Four motor pods stand on the arms of a toy quadcopter, and one part must close them all, hold the motors' tops in line and tie the pods together. From the centre of the plane of the pod tops, the pods are at x and y = ±24.5 mm and 10 mm across; each 7 mm motor can rises 5.5 mm above the plane, with a 2.4 mm boss 0.6 mm high on top, and the propeller hub starts at 7.2 mm. Each pod has two catches, at right angles to its arm, 3 mm wide, reaching 5.67 mm from the pod's axis with their undersides 2.35 mm below the plane; a rotor pulls up with 0.23 N, each motor sheds about 2 W, and we build 100,000 aircraft a year.

One ABS moulding does all three jobs: four caps joined by a hoop. The hoop is 81 mm across, 1 mm thick and 3.1 mm high, and runs just into the outer side of each cap, where a web blends the two.

Each cap is 6.5 mm high, which leaves 0.7 mm under the propeller hub. Its bore narrows to 7.1 mm at the top to centre the can, and its roof lies 0.1 mm above it. A 4.4 mm hole clears the motor's boss, and eight slots of 1.3 mm let heat out.

Two U-shaped loops a cap snap over the catches and overlap them by about 0.36 mm. Notches in the wall behind their legs leave these free to bend. The windows in the loops are open at the top, so the mould needs no slides.

The part in build123d (millimetres):

```python
"""Hoop. The hoop with its four motor caps. Its origin is the middle of its underside."""

import functools
import math
from build123d import *

MOTOR_PITCH = 49
CORNERS = (45, 135, 225, 315)
POD_R = MOTOR_PITCH / math.sqrt(2)
WALL = 0.9
DRAFT = 0.8
SLOPE = math.tan(math.radians(DRAFT))
SHUT_ANGLE = 3                  # the lean of faces that a mould's halves meet along
SHUT = math.tan(math.radians(SHUT_ANGLE))
SNUG = 0.1
CAP_LOOP = (5.6, 3.4, 3.2, 2, 3.8, 1.3, 0.95)
BARB = 0.4
HOOP_D, HOOP_T, HOOP_H = 81, 1, 3.1
CAP_D, CAP_H, CAP_HOLE_D = 10.2, 6.5, 4.4
CAP_VENTS, CAP_VENT_W, CAP_VENT_Z = 8, 1.3, 3.6
CAP_WEB_W, CAP_BLEND_R = 7.6, 0.6
MOTOR_D = 7


def block(x0, x1, y0, y1, z0, z1, lean=SLOPE):
    """A rib or pad with draft: it has the given outline at z1, and grows toward z0."""
    high, grow = abs(z1 - z0), abs(z1 - z0) * lean
    long, wide = abs(x1 - x0) + 2 * grow, abs(y1 - y0) + 2 * grow
    with BuildPart() as body:
        with Locations(Pos((x0 + x1) / 2, (y0 + y1) / 2, z0) * Rot(math.copysign(90, z1 - z0), 0, 0)):
            Wedge(long, high, wide, grow, grow, long - grow, wide - grow, align=(Align.CENTER, Align.MIN, Align.CENTER))
    return body.part


def post(d, z0, z1, lean=SLOPE):
    """A round boss or pin with draft: diameter d at z1, growing toward z0."""
    with BuildPart() as body:
        with BuildSketch(Plane.XZ):
            Polygon((0, z0), (d / 2 + abs(z1 - z0) * lean, z0), (d / 2, z1), (0, z1), align=None)
        revolve(axis=Axis.Z)
    return body.part


def arch_slot(width, z0, z1, x0, x1):
    """A slot that is open at z0 and ends in a half round at z1, from x0 to x1."""
    way = math.copysign(1, z1 - z0)
    spring_z, wide = z1 - way * width / 2, width / 2 + abs(z1 - z0) * SLOPE
    with BuildPart() as slot:
        with BuildSketch(Plane.YZ.offset(x0)):
            with BuildLine():
                Polyline((-width / 2, spring_z), (-wide, z0), (wide, z0), (width / 2, spring_z))
                ThreePointArc((width / 2, spring_z), (0, z1), (-width / 2, spring_z))
            make_face()
        extrude(amount=x1 - x0)
    return slot.part


def loop_window(loop, face, way=1):
    """The opening between the legs of a snap loop, outside the wall at x = face."""
    width, window, root, free, reach, bar, thick = loop
    with BuildPart() as opening:
        with BuildSketch(Plane.YZ.offset(face - way * 1.5)):
            Polygon((-window / 2, bar - reach), (window / 2, bar - reach), (window / 2 + 0.1, root + 1), (-window / 2 - 0.1, root + 1), align=None)
        extrude(amount=way * 3.5)
    return opening.part


def stand_off(loop, z=None):
    """How far a snap loop's inner face stands off its wall at z, or at the top of its bar. It leans out toward the bar."""
    width, window, root, free, reach, bar, thick = loop
    return (free - (bar - reach if z is None else z)) * SHUT - free * SLOPE


@functools.cache
def snap_loop(loop, face, back, way=1, curved=True):
    """A U-shaped latch that hangs below the seam z = 0, on a wall at x = face. Its bar has the lead-in."""
    width, window, root, free, reach, bar, thick = loop
    off, lead = stand_off(loop), bar - reach - 0.4
    inner = ((-back, free), (stand_off(loop, free), free), (stand_off(loop, lead), lead), (off + BARB + 0.03, -reach))
    side = (*inner, (off + thick - reach * SLOPE, -reach), (off + thick, 0), (thick - 0.03, root - 1), (0.2, root), (-back, root))
    with BuildPart() as latch:
        with BuildSketch(Plane.XZ):
            Polygon(*[(face + way * out, z) for out, z in side], align=None)
        if curved:
            revolve(axis=Axis.Z)
        else:
            extrude(amount=width, both=True)
        with BuildSketch(Plane.YZ.offset(face - 2.5)) as outline:
            Polygon((width / 2 - 0.05, -reach), (width / 2, 0), (width / 2 - 0.05, root), (0.05 - width / 2, root), (-width / 2, 0), (0.05 - width / 2, -reach), align=None)
            fillet(outline.vertices().sort_by(Axis.Y)[:2], 1.1)
        extrude(amount=5, mode=Mode.INTERSECT)
        add(loop_window(loop, face, way), mode=Mode.SUBTRACT)
    return latch.part


def loop_relief(loop, face, inner):
    """The notch in the wall behind a loop's leg, from y = inner outward. With it, an ABS loop is strained about 2% as it snaps."""
    width, window, root, free, reach, bar, thick = loop
    return block(face - 3, face + 1, inner, width / 2 + 0.15, -1, free, SHUT)


def cap_room():
    with BuildPart() as room:
        with BuildSketch(Plane.XZ):
            seat, widen = (MOTOR_D + SNUG) / 2, (CAP_H - WALL - 0.5) * SHUT
            Polygon((0, 0), (seat + widen + 0.25, 0), (seat + widen, 0.5), (seat, CAP_H - WALL), (CAP_HOLE_D / 2, CAP_H - WALL), (CAP_HOLE_D / 2, CAP_H), (0, CAP_H), align=None)
        revolve(axis=Axis.Z)
    return room.part


def cap_reliefs():
    """A notch behind each leg of a cap's two loops; the wall between the legs stays."""
    with BuildPart() as notches:
        add(loop_relief(CAP_LOOP, CAP_D / 2, CAP_LOOP[1] / 2 - 0.15))
        mirror(about=Plane.XZ)
        mirror(about=Plane.YZ)
    return Rot(0, 0, 90) * notches.part


with BuildPart() as cap:
    add(post(CAP_D - 2 * SLOPE * CAP_H, 0, CAP_H))
    fillet(cap.edges().sort_by(Axis.Z)[-1], 0.6)
    add(cap_reliefs(), mode=Mode.SUBTRACT)
    with PolarLocations(0, 2, 90):
        add(snap_loop(CAP_LOOP, CAP_D / 2, 0.4))
    # Web that blends the cap into the hoop
    with BuildSketch():
        with Locations((CAP_D / 2 - 1.9, 0)):
            Rectangle(3, CAP_WEB_W, align=(Align.MIN, Align.CENTER))
        with Locations((-POD_R, 0)):
            Circle((HOOP_D - HOOP_T) / 2, mode=Mode.INTERSECT)
        with Locations((CAP_D / 2 - 1.1, 0)):
            with GridLocations(0, CAP_WEB_W + CAP_BLEND_R, 1, 2):
                Circle(CAP_BLEND_R, mode=Mode.SUBTRACT)
    extrude(amount=HOOP_H - 0.25)
    add(cap_room(), mode=Mode.SUBTRACT)
    with PolarLocations(0, CAP_VENTS, 180 / CAP_VENTS):
        add(arch_slot(CAP_VENT_W, CAP_H + 1, CAP_VENT_Z, MOTOR_D / 2 - 0.2, CAP_D), mode=Mode.SUBTRACT)
with BuildPart() as hoop:
    with BuildSketch(Plane.XZ) as band:
        outer, lean = HOOP_D / 2, HOOP_H * SLOPE
        Polygon((outer - HOOP_T, 0), (outer, 0), (outer - lean, HOOP_H), (outer - HOOP_T + lean, HOOP_H), align=None)
        fillet(band.vertices().group_by(Axis.Y)[-1], 0.25)
    revolve(axis=Axis.Z)
    with PolarLocations(POD_R, 4, CORNERS[0]):
        add(cap.part)

result = hoop.part
```
